- Needed: 200 a year, two in each lifting manipulator.
- Job: the hub at the inner end of each of the arm's two parallel links. It holds the bearings on which the link swings.
- Datum: the pivot axis and the hub's middle plane.
- It stands between two fork cheeks with inner faces 214 mm apart. A spacer at each end needs 5 mm between hub and cheek. The spacer's 51.6 mm body must also be carried by the hub while the link is lifted in.
- Two sealed bearings, 52 mm outside and 23 mm wide, centred 82.5 mm either side of the middle, up to 19 kN each.
- Upper link: an 88.9 x 4 mm tube, crossed at right angles. Lower link: two 50 x 20 mm rails, 73 to 93 mm from the middle, that end on the hub.
- At the top of the lift the lower link's rails come within 48 mm of the upper pivot's axis.

The same hub has to suit a tube and a pair of rails, so its outside is a plain cylinder that either can be welded to. It is turned from S355, 70 mm in diameter. That leaves 13 mm to the passing rails and a 9 mm wall round the bearings.

Length is 204 mm, which gives the spacers their 5 mm a side. The rails are welded on right over the bearing seats, and the heat would pull finished seats out of round. The seats are therefore bored after welding, 0.02 mm under 52 mm for a press fit.

Each seat runs 31 mm deep. The bearing takes the inner 23 mm, and the outer 8 mm forms a mouth that carries the spacer, with 0.2 mm round it, while the link goes between the cheeks. Between the seats the bore drops to 45 mm, which leaves a 3.5 mm shoulder behind each outer ring.

The model, in OpenSCAD:

```openscad
// Fork boss.

$fn = 96;

SEAT = -0.02;
CHAMFER = 0.5;
BOSS_D = 70;
BEARING_D = 52;
BEARING_W = 23;
BORE_D = 45;
FORK_BOSS_LEN = 204;
RECESS = 8;

// This hub is made without the waist, which only the lower hub at the links' outer end needs, to let the upper link pass.
module pivot_boss(length) {
    half = length / 2;
    seat = half - RECESS - BEARING_W;
    outside = BOSS_D / 2;
    bearing = (BEARING_D + SEAT) / 2;
    bore = BORE_D / 2;

    rotate_extrude()
        polygon([
            // outside
            [outside - CHAMFER, -half],
            [outside, -half + CHAMFER],
            [outside, half - CHAMFER],
            [outside - CHAMFER, half],
            // upper bearing seat
            [bearing + CHAMFER, half],
            [bearing, half - CHAMFER],
            [bearing, seat],
            // bore between the bearings
            [bore + CHAMFER, seat],
            [bore, seat - CHAMFER],
            [bore, -seat + CHAMFER],
            [bore + CHAMFER, -seat],
            // lower bearing seat
            [bearing, -seat],
            [bearing, -half + CHAMFER],
            [bearing + CHAMFER, -half]
        ]);
}

pivot_boss(FORK_BOSS_LEN);
```
